- Front plate of a wire-cutting machine that two people carry; it holds the 20 kg mechanism. 500 a year, indoors.
- Places are x/z in mm, from the middle and the bench.
- Case behind: opening x ±190, z 51–218.5; M5 screws at x 0, ±162, z 43, 226.
- Pillars behind, M6: ±171.5/79.5, 0/102.5, ±178/174.
- Bearings: 6900 ±72/95.4; 6903 −18/177, with a 24 mm pilot ring before it.
- Pins: 8 mm ±40.04/129; 4 mm ±103.2/208.2, 29/77.6, 51/77.6.
- Bushes: 10 mm ±98/198, ±162/198; 12 mm 40/95.4.
- Shafts, 13.5 mm, swing 13° up from ±72/130.6 about the 8 mm pins.
- Wheels, 64×8, axis 23 behind the front face, z 179, slide from x ±130.5 to ±122.5.
- Units behind, screwed from the front: M5 ±144/191, ±144/208; M3 −6.5/60.5, −6.5/78.
- Units in front: M6 −25/217, −58.5/107, 162.5/101.5, 188/101.5; M4 29.5/95.4, 50.5/95.4, 102.5/113, 102.5/122. Sensor behind: M4 −24/203.5, −12/203.5.
- Dial plates in front: rivets 2 × 4 mm, ±115/187.5; the left one's 5 mm hole, −133.5/210.5, goes on 3 mm into the plate.
- Accessories: M6 −106/67.5; M5 8/49, 58/49, 104/45, 144/45; M4 163/124.
- Roller load: 145 N.

Bearings, pins and bushes must keep their places to each other. I mill the plate from 6061-T6 and bore all their seats from the back in one set-up. It is anodised with the seats plugged and the faces under the pillars masked, as the protective earth passes there.

At 400 × 197 × 12 mm, steel would add 0.946 dm³ × 5.15 kg/dm³ = 4.9 kg for two people to carry. At the sides the plate laps the case's opening by 10 mm.

The 12 mm thickness takes the 7 mm deep seat of the 6903 and leaves a 5 mm shoulder in front of it. The pins' holes are 9 mm deep and don't break through the face.

The swinging shafts pass through curved slots 15 mm wide, 0.75 mm clear on each side. Each wheel stands through a window of 18 × 56 mm, whose inner edge ends its travel. At the plate's back the wheel is 60 mm high, so a pocket 64 mm high and 8 mm deep makes room there.

Counterbores sink the heads of the screws that hold the case, the pillars and the units behind.

The part in FreeCAD (millimetres):

```python
"""Mechanism plate. Its face lies on z = 0; x and y are the machine's x and z."""

import math
import FreeCAD as App
import Part
from FreeCAD import Vector

SIDES = (1, -1)  # inlet, outlet
WIRE_Z = 113
PLATE_W, PLATE_Z, PLATE_T = 400, (36, 233), 12
PLATE_SCREWS = [(x, z) for z in (43, 226) for x in (-162, 0, 162)]
PILLARS = [(171.5, 79.5), (-171.5, 79.5), (0, 102.5), (178, 174), (-178, 174)]  # the last two are the upper ones
SPARE_HOLES = [(-106, 67.5, 6), (8, 49, 5), (58, 49, 5), (104, 45, 5), (144, 45, 5), (163, 124, 4)]  # tapped, for accessories
SOLENOID_SCREWS = [(-6.5, 78), (-6.5, 60.5)]
DIAL_RIVET = (115, 187.5)
RIVET = (2, 4)
DIAL_HOLE, DIAL_HOLE_D, DIAL_HOLE_DEPTH = (-133.5, 210.5), 5, 3  # on the outlet side only
ROLLER_X, ROLLER_D, ROLLER_GAP = 72, 35, 0.2
LOWER_Z, UPPER_Z = WIRE_Z - (ROLLER_D + ROLLER_GAP) / 2, WIRE_Z + (ROLLER_D + ROLLER_GAP) / 2
MODULE = 1
TEETH = 32
GEAR_CENTRES = MODULE * TEETH
PIVOT_Z = WIRE_Z + GEAR_CENTRES / 2
ARM_REST = math.degrees(math.asin((UPPER_Z - PIVOT_Z) / GEAR_CENTRES))
PIVOT_X = ROLLER_X - GEAR_CENTRES * math.cos(math.radians(ARM_REST))
PIN_SEAT = 8
KNOB_Z = 198
LIFT_X = 98
LIFT_TURN = 126
LIFT_STOP_R = 11.5
PRESSURE_X = 162
WHEEL_X = 126.5
WHEEL_Z = 179
WHEEL_D = 64
WHEEL_W = 8
WHEEL_TRAVEL = 8
WHEEL_ROOM = 8
BLOCK_SCREWS = [(144, 191), (144, 208)]
CUTTER_X, CUTTER_Z = -18, 177
CUTTER_SCREWS = [(-7, 40), (-40.5, -70)]
PILOT_D = 24
SENSOR_Z = 209.5
SENSOR_BLOCK = (34, 12, 12)
SENSOR_BLOCK_PITCH = 12
ROCK_X, ROCK_Z, SWING = 40, LOWER_Z, 14
HOUSING_PITCH = 21
SWING_LEVER_W = 10
STOP_R = 19
STOP_PAD = (3.5, 7.5, 12)
BRACKET_SCREWS = [(102.5, 122), (102.5, 113)]
BAR = 15
BAR_Z = 109
BAR_SCREWS = (162.5, 188)
CLEAR = {3: 3.4, 4: 4.5, 5: 5.5, 6: 6.6}
HEAD = {3: 5.5, 4: 7, 5: 8.5, 6: 10}  # ISO 4762
SUNK = {3: 6, 5: 5.2, 6: 6.2}  # counterbores in the mechanism plate
BEARING = {608: (8, 22, 7), 624: (4, 13, 5), 6900: (10, 22, 6), 6902: (15, 28, 7), 6903: (17, 30, 7)}  # ISO 15
RING_PRESS = 0.012
PIN_PRESS = 0.02
LEAD_IN = 0.4
EDGE = 0.5


def polar(r, angle, about=(0, 0)):
    return about[0] + r * math.cos(math.radians(angle)), about[1] + r * math.sin(math.radians(angle))


def shifted(points, by):
    return [(x + by[0], y + by[1]) for x, y in points]


def paired(*points):
    return [(s * x, y) for s in SIDES for x, y in points]


def handed(side, angle):
    """An angle of the inlet side, as it stands on either side."""
    return angle if side > 0 else 180 - angle


def block(x, y, z):
    """A box between pairs of coordinates."""
    return Part.makeBox(*(abs(b - a) for a, b in (x, y, z)), Vector(min(x), min(y), min(z)))


def span(size, middle=0):
    return middle - size / 2, middle + size / 2


def bore(points, d, z0, z1):
    """Holes along z between two levels."""
    return [Part.makeCylinder(d / 2, abs(z1 - z0), Vector(x, y, min(z0, z1))) for x, y in points]


def lead_in(points, d, z, way):
    """Chamfers the mouths, at level z, of bores that run up (way 1) or down."""
    return [Part.makeCone(d / 2 + LEAD_IN, d / 2 - LEAD_IN, 2 * LEAD_IN, Vector(x, y, z), Vector(0, 0, way)) for x, y in points]


def fitted(points, d, mouth, end):
    """Seats along z, with a lead-in at the mouth."""
    return bore(points, d, mouth, end) + lead_in(points, d, mouth, 1 if end > mouth else -1)


def housing(number):
    """Bore and depth of a bearing's seat: M7."""
    return BEARING[number][1] - RING_PRESS, BEARING[number][2]


def window(at, w, h, r, z0, z1):
    """A block about a point, with rounded upright edges."""
    box = block(span(w, at[0]), span(h, at[1]), (z0, z1))
    return box.makeFillet(r, [e for e in box.Edges if e.BoundBox.ZLength > 1])


def arc_slot(about, r, side, start, end, width, depth):
    """A slot with round ends along an arc, from z = 0 to a level."""
    def point(radius, angle, centre=about):
        return Vector(*polar(radius, handed(side, angle), centre), 0)

    outer, inner, middle = r + width / 2, r - width / 2, (start + end) / 2
    first, last = [polar(r, handed(side, a), about) for a in (start, end)]
    arcs = [
        Part.Arc(point(outer, start), point(outer, middle), point(outer, end)),
        Part.Arc(point(outer, end), point(width / 2, end + 90, last), point(inner, end)),
        Part.Arc(point(inner, end), point(inner, middle), point(inner, start)),
        Part.Arc(point(inner, start), point(width / 2, start - 90, first), point(outer, start)),
    ]
    return Part.Face(Part.Wire([a.toShape() for a in arcs])).extrude(Vector(0, 0, depth))


CUTTER_AT = (CUTTER_X, CUTTER_Z)
LIFT_STOP = polar(LIFT_STOP_R, LIFT_TURN / 2, (LIFT_X, KNOB_Z))
STOP_OFFSET = (SWING_LEVER_W + STOP_PAD[1]) / 2
SWING_STOPS = [polar(STOP_OFFSET, s * (SWING / 2 + 90) - 90, polar(STOP_R, s * SWING / 2 - 90, (ROCK_X, ROCK_Z))) for s in SIDES]
HOUSING_SCREWS = [(ROCK_X + s * HOUSING_PITCH / 2, ROCK_Z) for s in SIDES]
SENSOR_BLOCK_SCREWS = [(CUTTER_X + s * SENSOR_BLOCK_PITCH / 2, SENSOR_Z - SENSOR_BLOCK[2] / 2) for s in SIDES]
WHEEL_WINDOWS = paired((WHEEL_X + 1, WHEEL_Z))
PLATE_SUNK = {3: SOLENOID_SCREWS, 5: PLATE_SCREWS + paired(*BLOCK_SCREWS), 6: PILLARS}
PLATE_TAPPED = {d: places + [(x, z) for x, z, size in SPARE_HOLES if size == d] for d, places in (
    (4, HOUSING_SCREWS + BRACKET_SCREWS + SENSOR_BLOCK_SCREWS), (5, []), (6, shifted(CUTTER_SCREWS, CUTTER_AT) + [(x, BAR_Z - BAR / 2) for x in BAR_SCREWS]))}
PLATE_BUSHES = {10: paired((LIFT_X, KNOB_Z), (PRESSURE_X, KNOB_Z)), 12: [(ROCK_X, ROCK_Z)]}
PLATE_PINS = {4 - PIN_PRESS: paired(LIFT_STOP) + SWING_STOPS, 8: paired((PIVOT_X, PIVOT_Z))}
PLATE_SEATS = [(paired((ROLLER_X, LOWER_Z)), 6900, 16), ([CUTTER_AT], 6903, PILOT_D)]  # places, bearing, bore of the shoulder

rear = -PLATE_T
plate = block(span(PLATE_W), PLATE_Z, (rear, 0))
plate = plate.makeChamfer(EDGE, [e for e in plate.Edges if e.CenterOfMass.z > -EDGE])

cuts = []
for d, places in PLATE_SUNK.items():
    cuts += bore(places, CLEAR[d], rear, 0) + bore(places, HEAD[d] + 1, -SUNK[d], 0)
for d, places in PLATE_TAPPED.items():
    cuts += bore(places, d, rear, 0)
for places, number, mouth in PLATE_SEATS:
    seat_d, seat_depth = housing(number)
    cuts += bore(places, mouth, rear, 0)
    cuts += fitted(places, seat_d, rear, rear + seat_depth)
cuts += lead_in([CUTTER_AT], PILOT_D, 0, -1)
for d, places in PLATE_BUSHES.items():  # ISO 3547
    cuts += fitted(places, d, rear, 0)
for d, places in PLATE_PINS.items():
    cuts += fitted(places, d, rear, rear + PIN_SEAT + 1)
cuts += bore(paired(DIAL_RIVET), RIVET[0], -RIVET[1] - 0.5, 0)
cuts += bore([DIAL_HOLE], DIAL_HOLE_D, -DIAL_HOLE_DEPTH, 0)
for s in SIDES:  # the upper shafts swing in these
    cuts.append(arc_slot((s * PIVOT_X, PIVOT_Z), GEAR_CENTRES, s, 2, 22, 15, rear))
for at in WHEEL_WINDOWS:
    cuts.append(window(at, WHEEL_W + WHEEL_TRAVEL + 2, 56, 2.2, rear, 0))
    cuts.append(window(at, WHEEL_W + WHEEL_TRAVEL + 6, WHEEL_D, 4.5, rear, rear + WHEEL_ROOM))  # room for the gap wheels

result = plate.cut(cuts).removeSplitter()
Part.show(result)
```
